- Couples a small servo motor to a flat strain wave reducer in a robot's wrist. The reducer's wave generator sits directly on the motor's shaft, so the two must run true to about 0.02 mm.
- Motor: 30 h6 pilot, 2.5 mm high; body 54 mm across; two M4 screws on 46 mm, through its 5 mm flange. The shaft stands out 13 mm and must end 3 mm past the back of the reducer's flange.
- Reducer: 52 h6 pilot, 4.5 mm long, on the back of a 70 mm flange; twelve M3 on 63 mm.
- Wrist: a 70 mm bore with a shoulder, and behind it a 55 mm bore 7.3 mm deep. The reducer's screws run on into threads in that shoulder.
- Torque passed to the wrist: 23 N m peak.
- Sealed, greased surroundings.
- 600 a year.

Running true decides the process. The blank is turned, then both pilot bores, 30 and 52 mm, are fine bored in one set-up on the mill together with the holes. H6 bores on h6 pilots do not quite ensure the 0.02 mm: at the limits of the fits, the motor can sit 0.013 mm off centre and the reducer 0.019 mm, together 0.032 mm. So before the motor's two screws are tightened, a dial gauge on its shaft is run round the 52 mm bore and the motor is tapped true. That leaves the reducer's 0.019 mm at most.

The shaft sets the length: 13 − 3 = 10 mm from motor face to reducer. Of this, 7 mm is a 54 mm body that drops into the wrist's rear bore. The last 3 mm is a 70 mm rim, clamped between reducer and shoulder by the twelve M3, so it needs no screws of its own.

The reducer's pilot takes 4.8 mm of the depth and leaves a web of 5.2 mm for the motor's M4 threads. That is little more than one diameter, too short to trust in aluminium, so the flange is C45. Blackening adds almost nothing to the fits.

The model, in OpenSCAD:

```openscad
// J6 motor flange.

$fn = 192;

LEAD_IN = 0.5;  // chamfer on seats and spigots
FIT = 0.04;  // comes off a spigot's diameter
CLEAR = 3.4;  // M3

// Servo
SERVO_ACROSS = 54;
SERVO_PILOT = 30;
SERVO_PCD = 46;
SERVO_SCREW = 4;
LEAD_TURN = -90;  // the motor is turned so, for its leads

// Reducer
REDUCER_FLANGE = 70;
REDUCER_BOLTS = [63, 12];  // pitch circle, count
REDUCER_REAR = [52, -4.5];  // diameter, place along the axis

J6_SEAT = -56;
J6_MOTOR_FACE = -49;
J6_FLANGE_T = 3;
J6_STEP = J6_MOTOR_FACE - J6_SEAT;
J6_TOP = J6_STEP + J6_FLANGE_T;
J6_PILOT_FLOOR = J6_TOP + REDUCER_REAR[1] - 0.3;

eps = 0.01;

// Evenly spaced places on a pitch circle.
module ring(pcd, count, start = 0) {
    for (k = [0 : count - 1])
        rotate([0, 0, start + 360 * k / count])
            translate([pcd / 2, 0, 0])
                children();
}

// A half section (radius, place along the axis) revolved about the axis.
module turned() {
    pilot = SERVO_PILOT / 2;
    body = SERVO_ACROSS / 2;
    spigot = (REDUCER_FLANGE - FIT) / 2;
    seat = REDUCER_REAR[0] / 2;

    rotate_extrude()
        polygon([
            [pilot, LEAD_IN],
            [pilot + LEAD_IN, 0],
            [body, 0],
            [body, J6_STEP],
            [spigot - LEAD_IN, J6_STEP],
            [spigot, J6_STEP + LEAD_IN],
            [spigot, J6_TOP],
            [seat + LEAD_IN, J6_TOP],
            [seat, J6_TOP - LEAD_IN],
            [seat, J6_PILOT_FLOOR],
            [pilot, J6_PILOT_FLOOR]
        ]);
}

// A hole along Z between two heights, open at the top.
module hole(d, top, floor) {
    translate([0, 0, floor])
        cylinder(d = d, h = top - floor + eps, $fn = 96);
}

difference() {
    turned();

    // ring screws
    ring(REDUCER_BOLTS[0], REDUCER_BOLTS[1], 180 / REDUCER_BOLTS[1])
        hole(CLEAR, J6_TOP, J6_STEP - 0.5);

    // motor
    ring(SERVO_PCD, 2, 45 + LEAD_TURN)
        hole(SERVO_SCREW, J6_PILOT_FLOOR, -1.5);
}
```
